- Job: a removable hatch under a drone's body. Crews open it to reach hose fittings and battery leads.
- Datum: middle of the recess it lies in; x across, y along the body.
- Recess in the plastic shell: 90.6 × 250.6 mm at its floor, corner radius 6.3 mm, 3 mm deep. The hatch should not stand proud of it.
- Two openings to cover, each 70 × 96 mm, centred at y = ±62.
- Threaded M3 inserts in the shell at (±30, ±118).
- Load: hand pressure only.
- Water that gets into the body collects here and must leave. The drone is hosed down daily and works from −10 to 45 °C.
- Quantity: 2,000 a year.

This is a flat cover, so I cut it from sheet. Phenolic laminate is about half as heavy as aluminium, doesn't rust and doesn't conduct if a battery lead chafes on it. A router cuts outline and holes in one clamping, without a mould.

It measures 90 × 250 × 3 mm, which fills the recess flush and leaves 0.3 mm all round for easy removal. The 6 mm corners suit the recess and the cutter.

Four 3.4 mm holes take the M3 screws. Two more, at y = ±100 on the centre line, lie under the openings to drain the body towards both ends. They measure 10 mm, because holes as small as the screws' would not do: in 3.4 mm, surface tension (0.073 N/m) holds back 4 × 0.073 / 0.0034 = 86 Pa, or 8.8 mm of water measured from the underside, so nearly 6 mm could stand on the 3 mm plate. Holes of 10 mm hold back only 3 mm, the plate's own thickness. A little water stays in the shallow gutter round the recess.

The part in build123d (millimetres):

```python
"""Belly plate."""

from build123d import *

PLATE_T = 3
BELLY_PLATE = (90, 250)
BELLY_SCREWS = [(x, y) for x in (-30, 30) for y in (-118, 118)]


def rounded(w, h, r, plane=Plane.XY):
    with BuildSketch(plane) as sketch:
        if 2 * r >= min(w, h):
            SlotOverall(max(w, h), min(w, h), rotation=0 if w > h else 90)
        else:
            RectangleRounded(w, h, r)
    return sketch.sketch


def belly_plate_holes():
    """Four for the screws, and two drains, wide enough that surface tension doesn't hold water on the plate."""
    return [(x, y, 3.4) for x, y in BELLY_SCREWS] + [(0, s * 100, 10) for s in (1, -1)]


outline = rounded(*BELLY_PLATE, 6)
holes = belly_plate_holes()
thickness = PLATE_T

with BuildPart() as part:
    extrude(outline, thickness)
    with BuildSketch():
        for x, y, d in holes:
            with Locations((x, y)):
                Circle(d / 2)
    extrude(amount=thickness, mode=Mode.SUBTRACT)

result = part.part
```
